The drive housing of a hand-operated gate valve has a window on one side. Its cover closes the window and shows whether the valve is open or shut. Positions are from the centre of the four cover screws.
- The housing's flat face is 49 mm wide and 90 mm high. Its M4 threads lie 20 mm to either side and 40 mm above and below centre.
- The window is 39 × 83 mm, with half-round ends at top and bottom, centred 1 mm higher.
- A pointer with a 5 mm neck passes through the cover on its vertical centreline. It travels from 13.4 mm below centre (shut) to 37.4 mm above (open).
- The pointer's 7 mm knob runs outside, its underside 2.5 mm from the housing's face. It is screwed in after the cover is on.
- Both end positions must be readable without power.
- The cover comes off for service and carries no load.
- It stays in place during bakes at 250 °C.
- Make 600 a year.

A flat plate is enough, since the housing's face is flat and nothing loads the cover. I cut it by laser from 2 mm 5052-H32 sheet and coat it with heat-resistant paint, because it stays on through the 250 °C bake. At 2 mm thick it passes under the pointer's knob with 0.5 mm to spare.

The outline is 49 × 90 mm, the size of the face, so it covers the whole window. Four 4.5 mm holes take the M4 screws.

The pointer's slot is 6 mm wide, which leaves 0.5 mm on each side of the neck. Neck and travel together need 50.8 + 5 = 55.8 mm, and the slot is 59 mm long. The pointer therefore never reaches its ends, and the valve's own stops set the travel. The slot can be closed all round because the pointer goes in last, from outside.

Two marks, 10 mm long and 0.3 mm deep, stand beside the slot at the shut and open heights. Being cut into the metal, they do not depend on a printed label surviving the bake. But they are two identical lines, which alone do not say which is open and which is shut. So OPEN is engraved just below the upper mark and SHUT just below the lower one, in letters 4 mm high and as deep as the marks. Both words start 5 mm from the slot's centreline, where the 7 mm knob does not cover them, and end clear of the screw heads.

CAD program (FreeCAD, mm):

```python
"""Cover."""

import FreeCAD as App
import Part
from FreeCAD import Vector
from math import acos, atan2, cos, degrees, hypot, radians, sin, sqrt

FLANGE_D = 202.5
AXIS = FLANGE_D / 2
STEM_X = 25
COVER_Z = 89
COVER_W = 49
COVER_H = 90
COVER_T = 2
COVER_SCREWS = [(u, v) for u in (-20, 20) for v in (-40, 40)]
SLOT_W, SLOT_L, SLOT_Z = 6, 59, 101
TICK_X, TICK_L = 10, 10
LETTER_W, LETTER_H, LETTER_STEP, LETTER_LINE, LETTER_GAP = 2.4, 4, 3.2, 0.5, 1
LETTERS = {  # each letter's lines from end to end, as shares of its width and height
    "O": [((0, 0), (0, 1)), ((0, 1), (1, 1)), ((1, 0), (1, 1)), ((0, 0), (1, 0))],
    "P": [((0, 0), (0, 1)), ((0, 1), (1, 1)), ((1, 0.5), (1, 1)), ((0, 0.5), (1, 0.5))],
    "E": [((0, 0), (0, 1)), ((0, 1), (1, 1)), ((0, 0.5), (1, 0.5)), ((0, 0), (1, 0))],
    "N": [((0, 0), (0, 1)), ((0.05, 0.95), (0.95, 0.05)), ((1, 0), (1, 1))],  # the slope ends within the uprights
    "S": [((0, 1), (1, 1)), ((0, 0.5), (0, 1)), ((0, 0.5), (1, 0.5)), ((1, 0), (1, 0.5)), ((0, 0), (1, 0))],
    "H": [((0, 0), (0, 1)), ((0, 0.5), (1, 0.5)), ((1, 0), (1, 1))],
    "U": [((0, 0), (0, 1)), ((0, 0), (1, 0)), ((1, 0), (1, 1))],
    "T": [((0, 1), (1, 1)), ((0.5, 0), (0.5, 1))],
}
TRAVEL = 169
OVERRUN = 9
LUG_X = -24
LUG_Z = 93
PIVOT = (56, AXIS + 264)
LEVER_L = 132
KNEE_L = 40
KNEE_ANGLE = 25
LINK_L = 60
STEM_LINK_L = 22


def linkage(lift):
    """The lever's droop, its knee and tip, and the height of the stem's pin, with the carriage so far above its locked place."""
    dx, dz = PIVOT[0] - LUG_X, PIVOT[1] - (AXIS + LUG_Z + lift)
    reach = hypot(dx, dz)
    droop = atan2(dz, dx) - acos((LEVER_L**2 + reach**2 - LINK_L**2) / (2 * LEVER_L * reach))
    knee, tip = [(PIVOT[0] - r * cos(a), PIVOT[1] - r * sin(a)) for r, a in ((KNEE_L, droop - radians(KNEE_ANGLE)), (LEVER_L, droop))]
    return degrees(droop), knee, tip, knee[1] + sqrt(STEM_LINK_L**2 - (knee[0] - STEM_X) ** 2)


STEM_SHUT = linkage(0)[3]
STROKE = round(linkage(TRAVEL + OVERRUN)[3] - STEM_SHUT, 1)
TICKS = [(TICK_X, SLOT_Z - COVER_Z + s * STROKE / 2) for s in (-1, 1)]
WORDS = ["SHUT", "OPEN"]  # in the order of the marks


def slot(width, length, y, height):
    """An upright slot about (0, y), rounded at both ends."""
    r = width / 2
    low, high = y - length / 2 + r, y + length / 2 - r
    edges = [
        Part.LineSegment(Vector(r, low, 0), Vector(r, high, 0)).toShape(),
        Part.Arc(Vector(r, high, 0), Vector(0, high + r, 0), Vector(-r, high, 0)).toShape(),
        Part.LineSegment(Vector(-r, high, 0), Vector(-r, low, 0)).toShape(),
        Part.Arc(Vector(-r, low, 0), Vector(0, low - r, 0), Vector(r, low, 0)).toShape(),
    ]
    return Part.Face(Part.Wire(edges)).extrude(Vector(0, 0, height))


def groove(start, end, height):
    """A letter's straight line, run on by half its width at both ends."""
    along = (end - start).normalize() * (LETTER_LINE / 2)
    across = Vector(-along.y, along.x, 0)
    corners = [start - along - across, end + along - across, end + along + across, start - along + across]
    return Part.Face(Part.makePolygon(corners + corners[:1])).extrude(Vector(0, 0, height))


cover = Part.makeBox(COVER_W, COVER_H, COVER_T, Vector(-COVER_W / 2, -COVER_H / 2, 0))
corners = [e for e in cover.Edges if e.BoundBox.ZLength > COVER_T / 2]
cover = cover.makeFillet(3, corners)
cover = cover.cut(slot(SLOT_W, SLOT_L, SLOT_Z - COVER_Z, COVER_T))
for x, y in COVER_SCREWS:
    cover = cover.cut(Part.makeCylinder(4.5 / 2, COVER_T, Vector(x, y, 0)))
for x, y in TICKS:  # the marks for shut and open
    cover = cover.cut(Part.makeBox(TICK_L, 0.3, 0.3, Vector(x - TICK_L / 2, y - 0.3 / 2, COVER_T - 0.3)))
for (x, y), word in zip(TICKS, WORDS):  # each word starts below its mark's end, clear of the pointer's knob
    for n, letter in enumerate(word):
        corner = Vector(x - TICK_L / 2 + n * LETTER_STEP + LETTER_LINE / 2, y - LETTER_GAP - LETTER_H + LETTER_LINE / 2, COVER_T - 0.3)
        for line in LETTERS[letter]:
            start, end = [corner + Vector(u * (LETTER_W - LETTER_LINE), v * (LETTER_H - LETTER_LINE), 0) for u, v in line]
            cover = cover.cut(groove(start, end, 0.3))

result = cover
Part.show(result)
```
